A magnet rotor for a servo motor runs at 3,000 rpm and must be balanced to G2.5 after it is finished. Nothing may be drilled from its magnets or core, so each end needs a piece that can be.

What surrounds it:
- shaft seat 22.03 mm in diameter, continuing 4 mm past the core at one end and 5 mm at the other;
- steel core 38 mm in diameter, with magnets of alternating poles on it, from 38 to 44 mm;
- stator bore 46 mm, through which the whole rotor is inserted.

The rotor can reach 120 °C. The piece must not slip or loosen, and it must not carry flux from one magnet to the next. One design has to serve both ends; 8,000 are used in a year.

The ring touches the ends of magnets of opposite polarity, so steel would short their flux. Brass doesn't, it is heavy for its size, and C360 drills cleanly.

Brass grows more than steel when hot. Over 100 K a 22 mm bore gains 22 × 9·10⁻⁶ × 100 = 0.02 mm on the shaft. I therefore bore it to 21.97 mm, 0.06 mm tight on the seat, so about 0.04 mm is left when hot.

The width is 4 mm, the length of the shorter seat. The outside is 42 mm: it passes the stator and overlaps the magnets' ends by 2 mm, so it also stops them along the shaft.

This leaves a band 10 mm deep to drill. One 4 mm hole at 16 mm radius, 3 mm deep to the tip of the drill's point, removes 0.24 g, a correction of 3.8 g·mm. The depth must be set at the tip: the point is 1.2 mm long, so a hole 3 mm deep at its full diameter would come through into the core. The ring is turned from tube, with no other features.

The model, in CadQuery:

```python
"""Balance ring. The finished rotor is balanced to G2.5 by drilling into one of these at each end; the holes are left out."""

import cadquery as cq

PRESS = 0.03
CORE_BORE = 22
BALANCE_D = 42
BALANCE = 4
BALANCE_BORE = CORE_BORE - PRESS  # H6; tighter than the core on the same seat, as brass grows more when hot

result = (
    cq.Workplane("XY")
    .circle(BALANCE_D / 2)
    .circle(BALANCE_BORE / 2)
    .extrude(BALANCE)
)
```
